- Job: joins the crank pin of a walking robot's leg to the top of its rocking hip plate. Two links work as a pair, one on each side of the plate.
- Datum: the crank pin's axis. The pin is 2 mm across and turns in this link without end.
- Second pin: 59.5 mm away, parallel, 2 mm across. It stays still in this link.
- Depth of the link's layer: 2.2 mm.
- Another link's rounded end passes in the same layer. At its closest its edge is 6.5 mm from the line through the two pins, on the lower side.
- Load: 12 N push or pull on the pair when the motor stalls. Let one link be able to take it all.
- Quantity: four a year.

A thin strut in compression is the case to check. In 2 mm maple, 9.5 mm wide with the grain along it, the link buckles at about π² x 10,000 x 6.3 / 59.5² = 176 N. The load is 12 N, so wood is ample and the layer's depth can set the thickness.

The width is bounded by the passing link. Half of 9.5 mm is 4.75 mm, which leaves 1.8 mm to its edge.

The two holes differ. At the crank the hole is 2.2 mm, so that the pin runs freely. At the far end it is 2.1 mm, a close fit for glue. Both have a small lead-in on one face to help the pins in during lay-up.

The link reaches 5.5 mm beyond the crank hole's centre and 6.5 mm beyond the other's. Its round-ended outline, 71.5 mm long, is routed from strip with the holes drilled in the same piece.

The part in FreeCAD (millimetres):

```python
"""Upper link."""

import FreeCAD as App
import Part
from FreeCAD import Vector

STICK_W, STICK_T = 9.5, 2
PIN_D = 2
GLUE_PLAY, RUN_PLAY = 0.1, 0.2  # on the diameter
LEAD_IN = 0.3
PIN_GLUED, PIN_FREE = PIN_D + GLUE_PLAY, PIN_D + RUN_PLAY
UPPER_L = 59.5
UPPER_ENDS = (5.5, 6.5)


def drill(piece, holes, thickness):
    """Holes (x, y, diameter) through the plate, each with its lead-in on top."""
    for x, y, d in holes:
        piece = piece.cut(Part.makeCylinder(d / 2, thickness + 2, Vector(x, y, -thickness / 2 - 1)))
        r = d / 2 + LEAD_IN
        # 90 degree countersink: as deep as its radius
        piece = piece.cut(Part.makeCone(0, r, r, Vector(x, y, thickness / 2 - r)))
    return piece


def stick(holes, before, beyond):
    """A round-ended stick along x with holes (x, diameter); it reaches so far before the first and beyond the last."""
    start, end = holes[0][0] - before, holes[-1][0] + beyond
    r, z = STICK_W / 2, -STICK_T / 2
    a, b = Vector(start + r, -r, z), Vector(end - r, -r, z)
    c, d = Vector(end - r, r, z), Vector(start + r, r, z)
    outline = Part.Wire([
        Part.LineSegment(a, b).toShape(),
        Part.Arc(b, Vector(end, 0, z), c).toShape(),
        Part.LineSegment(c, d).toShape(),
        Part.Arc(d, Vector(start, 0, z), a).toShape(),
    ])
    piece = Part.Face(outline).extrude(Vector(0, 0, STICK_T))
    return drill(piece, [(x, 0, d) for x, d in holes], STICK_T)


result = stick([(0, PIN_FREE), (UPPER_L, PIN_GLUED)], *UPPER_ENDS)
Part.show(result)
```
